- Elbow block that fixes a robot's forearm square to its turning boom.
- Datum: boom axis; lengths run along the forearm.
- Boom: seat 39.97 mm across, with a thin key 12 x 6 x 32 mm on the forearm's side.
- Two collars, 54 mm across, hold the block along the boom; their inner faces are 33.6 mm apart.
- Forearm: square tube, 40 mm outside and 34 mm inside, starting 34 mm from the datum. It has 6.6 mm holes at 50 and 74 mm, in the two walls that face along the boom, for M6 screws from both sides.
- The boom turns the forearm with 76 N m, 150 N m at peak.
- It works beside a cutting flame, under a heat jacket.
- Two needed yearly.

The block has to turn a round keyed joint into a square one with little play. It is milled from one piece of 6061-T6, bored to 40 mm and broached for the key.

Round the boom it is 58 mm across, which leaves 9 mm of wall. The keyway lies toward the forearm, where the block is solid. At peak the key's straight 20 mm press on 2.1 mm of hub: 7,500 N / 42 mm² = 179 MPa, against a yield of 276.

A spigot slides into the tube and reaches 86 mm, past both screws. It measures 33.6 mm along the boom, with 0.2 mm on each side, and 33.95 mm square to both boom and forearm, with 0.025 mm on each side. M6 threads run right through it and take screws from either side. At about 6,000 N each, the four screws grip with only 4 × 0.2 × 6,000 N × 12 mm = 58 N m, less than the rated 76. Beyond that the tube slips until it bears on the spigot. At 33.6 mm both ways that would be 0.4 mm / 38 mm = 0.6° either way, which is too much play. So the 33.95 mm are milled to suit the tube, 0.05 mm less than it measures inside; that leaves 0.05 mm / 38 mm = 0.08°. Two round reliefs at its root let the tube's end sit flat against the shoulder. Their centres lie 40.3 mm from the datum and 15.4 mm off the forearm's middle, so that they cut the shoulder only as far out as 17 mm, where the tube's wall begins. At 18.5 mm off the middle they would hollow the shoulder's whole face by up to 0.2 mm, and the tube would meet only edges. They narrow the spigot to 17.8 mm, where 150 N m still gives only 150,000 / (33.6 × 17.8² / 6) = 85 MPa.

CAD program (CadQuery, mm):

```python
"""Shoulder."""

import cadquery as cq

BOOM_SEAT = 40
TUBE = 40
TUBE_T = 3
TUBE_FROM = 34
PLUG = 33.6
SPIGOT = 33.95  # square to boom and forearm; milled to 0.05 less than the tube measures inside
SHOULDER_BOLTS = (50, 74)
SHOULDER_BORE = BOOM_SEAT
KEY = {14: (5, 5, 3, 2.3), 25: (8, 7, 4, 3.3), 40: (12, 6, 3.9, 2.2)}  # DIN 6885 by shaft: wide, high, depth in the shaft, in the hub
LEAD_IN = 0.5

end = SHOULDER_BOLTS[1] + 12

spigot = (
    cq.Workplane("XY")
    .box(end, SPIGOT, PLUG, centered=(False, True, True))
    .edges("|Z and >X")
    .chamfer(1)
)

# reliefs at the spigot's root; they leave the shoulder flat under the tube's wall
reliefs = (
    cq.Workplane("XY")
    .pushPoints([(TUBE_FROM + 6.3, k * (TUBE / 2 - TUBE_T - 1.6)) for k in (-1, 1)])
    .circle(6.5)
    .extrude(PLUG / 2, both=True)
)

# the hub's keyway toward +x
keyway = cq.Workplane("XY").box(
    BOOM_SEAT / 2 + KEY[BOOM_SEAT][3], KEY[BOOM_SEAT][0], PLUG, centered=(False, True, True)
)

block = (
    cq.Workplane("XY")
    .circle(29)
    .extrude(PLUG / 2, both=True)
    .union(cq.Workplane("XY").box(TUBE_FROM, TUBE, PLUG, centered=(False, True, True)))
    .edges("|Z")
    .edges(cq.selectors.BoxSelector((1, -TUBE, -1), (TUBE_FROM - 1, TUBE, 1)))
    .fillet(8)
    .union(spigot)
    .cut(reliefs)
    .faces(">Z")
    .workplane(origin=(0, 0, 0))
    .cskHole(SHOULDER_BORE, SHOULDER_BORE + 2 * LEAD_IN, 90)
    .cut(keyway)
    .faces(">Z")
    .workplane(origin=(0, 0, 0))
    .pushPoints([(x, 0) for x in SHOULDER_BOLTS])
    .hole(6)
)

result = block
```
